- Bracket and cover for the left driven wheel of a 3 kg floor robot. The wheel's arm swings in it.
- Datum: robot's centre at floor level; x left, y rearward, z up.
- Arm: turns on a 3 × 42 mm pin along x at y −54, z 25.7; drops 28 degrees and must be stopped both ways.
- Arm raised: tyre 68 across at y 0, z 34, x 99 to 115.5; gearbox out to x 134, its top at z 54.2 over the axle; its motor, 24.4 across, sticks out inward at y −49, z 47. The arm enters from the front.
- Arm dropped: the back of its spring lever, x 116.5 to 118.5, stands at y −36, z 63.
- Spring: pulls forward with 10 N at x 124.5, y 28, z 65; hooked in from above.
- Microswitch with 6.5 mm hole pitch, its top at z 66.4, near x 106, y −31.
- A 6 mm coil spring seats outside at y −8, z 38.
- Chassis seats at z 21.5, 1.5 deep, screwed from below: (92, −46), (139.2, 5), (112, 42.6).
- Deck above at z 72. Wheel load 15 N, plus shocks.
- 60,000 a year.

Everything that the arm pushes or pulls on meets in this piece, so I mould it in glass-filled nylon. It is stiff and keeps its grip on a pressed pin.

It is a box with 1.6 mm walls, open below for the wheel and in front for the arm. A notch in the inner wall lets the motor through. The roof's underside is at z 70, 2 mm over the tyre.

The pin goes in from the inner side, bites in a 2.95 mm hole in the inner wall and ends in a 3.08 mm hole in the outer one. Two ribs under the roof stop the arm; the upper one stands almost over the axle, where the load comes from.

A slot in the roof lets the spring be laid in and hooked over a horn. The deck, 0.4 mm above, then keeps it there. Three tapered spigots locate the hood before its screws go in. Two slides form the pin's holes and the outer spring's peg.

CAD program (CadQuery, mm):

```python
"""Left wheel hood."""

import math
import cadquery as cq

DRAFT = 0.6
PILOT = 2.3
BOSS = 5.6
SPIGOT = 1.5
CENTRING_X, CENTRING_Y, CENTRING_Z = (135.7, 162), -8, 38  # springs that bring the bumper back after a knock from the side
WHEEL_R = 34
ARM_X = 116.5
ARM_RISE = 15
PIVOT_UV = (50, 22)
LEVER_UV = (65, -15)
HOOD_X, HOOD_Y, HOOD_Z = (95.5, 135.8), (-58, 39.2), (21.5, 71.6)
HOOD_SCREWS = [(92, -46), (139.2, 5), (112, 42.6)]
SPRING_X, ANCHOR_Y, SPRING_SLOT = 124.5, 26, 3.7
DROP_SWITCH, DROP_SWITCH_Z = (106.1, -31.1), 60.6  # under the hood's roof
SWITCH_T = 5.8
SWITCH_PITCH = 6.5
SWITCH_PILOT = 1.35


def drafted(x0, x1, y0, y1, z0, z1, r=0):
    """A block that has its full size at z0 and narrows toward z1."""
    profile = cq.Sketch().rect(x1 - x0, y1 - y0)
    if r:
        profile = profile.vertices().fillet(r).reset()
    plane = cq.Plane(((x0 + x1) / 2, (y0 + y1) / 2, z0), (1, 0, 0), (0, 0, z1 - z0))
    return cq.Workplane(plane).placeSketch(profile).extrude(abs(z1 - z0), taper=DRAFT)


def peg(x, y, d, z0, z1, angle=DRAFT):
    """A round boss or cored hole, d across at z0, that narrows toward z1."""
    plane = cq.Plane((x, y, z0), (1, 0, 0), (0, 0, z1 - z0))
    return cq.Workplane(plane).circle(d / 2).extrude(abs(z1 - z0), taper=angle)


def rod(x, y, d, z0, z1):
    return peg(x, y, d, z0, z1, 0)


rise = math.radians(ARM_RISE)
arm_frame = cq.Plane((ARM_X, 0, WHEEL_R), (0, -math.cos(rise), math.sin(rise)), (1, 0, 0))
_, PIVOT_Y, PIVOT_Z = arm_frame.toWorldCoords(PIVOT_UV).toTuple()
LEVER_Z = arm_frame.toWorldCoords(LEVER_UV).z

z0, z1 = HOOD_Z
seat = DROP_SWITCH_Z + SWITCH_T
pin, screw_hole = [(DROP_SWITCH[0], DROP_SWITCH[1] - k * SWITCH_PITCH / 2) for k in (1, -1)]

hood = drafted(*HOOD_X, *HOOD_Y, z0, z1, 2.5)
hood = hood.union(drafted(HOOD_X[0] - 1.8, HOOD_X[0] + 1, HOOD_Y[0] + 0.4, -14, z0, 29.3))
for x, y in HOOD_SCREWS:
    hood = hood.union(peg(x, y, BOSS + 0.4, z0, 29.3 if y < 0 else 31))
for (x, y), (dx, dy) in zip([(94.5, -46), (136.8, 5), (112, 40.2)], [(0.5, 1), (0.5, 1), (1, 0.5)]):
    hood = hood.union(drafted(x - 1 - dx, x + 1 + dx, y - 1 - dy, y + 1 + dy, z0, 29.3))

hood_room = drafted(HOOD_X[0] + 1.6, HOOD_X[1] - 1.6, -70, HOOD_Y[1] - 1.6, z0, z1 - 1.6, 1)
hood_notch = drafted(90, 101, -72, -17, 74, 29.3)
hood = hood.cut(hood_room).cut(hood_notch)

hood = (
    hood.union(peg(*pin, 4, z1 - 1, seat))
    .union(rod(*pin, 1.9, seat, seat - 4))
    .union(peg(*screw_hole, 4, z1 - 1, seat))
    .union(drafted(ARM_X + 0.6, ARM_X + 2.8, -0.2, 8, z1 - 1, WHEEL_R + 20.2))  # upper stop
    .union(drafted(ARM_X - 0.2, ARM_X + 2, -36.1, -29, z1 - 1, 62.8))  # lower stop
    .union(drafted(SPRING_X - SPRING_SLOT - 1.6, SPRING_X + SPRING_SLOT + 1.6, ANCHOR_Y - 0.3, HOOD_Y[1] - 1, z1 - 1, LEVER_Z - 5.3))
)

hood_spring_peg = (
    cq.Workplane("YZ", origin=(CENTRING_X[0] - 0.5, CENTRING_Y, CENTRING_Z))
    .circle(4.4 / 2)
    .extrude(9.5, taper=3)
)
hood = hood.union(hood_spring_peg)
for x, y in HOOD_SCREWS:
    hood = hood.union(peg(x, y, BOSS + 0.4, z0, z0 - SPIGOT, 4))

for d, x0, x1 in [(2.95, 88, HOOD_X[0] + 2), (3.08, HOOD_X[1] - 2, 144)]:
    pin_hole = cq.Workplane("YZ", origin=(x0, PIVOT_Y, PIVOT_Z)).circle(d / 2).extrude(x1 - x0)
    hood = hood.cut(pin_hole)

# The spring is laid in through it from above, and hooked over the horn on its floor.
hood_spring_slot = drafted(SPRING_X - SPRING_SLOT, SPRING_X + SPRING_SLOT, -70, ANCHOR_Y + 9.8, z1 + 0.1, LEVER_Z - 3.3)
hood = hood.cut(hood_spring_slot).cut(rod(*screw_hole, SWITCH_PILOT, seat, z1))
for x, y in HOOD_SCREWS:
    hood = hood.cut(peg(x, y, PILOT + 0.1, z0 - SPIGOT, 32))

hood = hood.union(peg(SPRING_X, ANCHOR_Y + 1.7, 3.4, LEVER_Z - 3.4, z1))  # the deck closes over the horn

result = hood
```
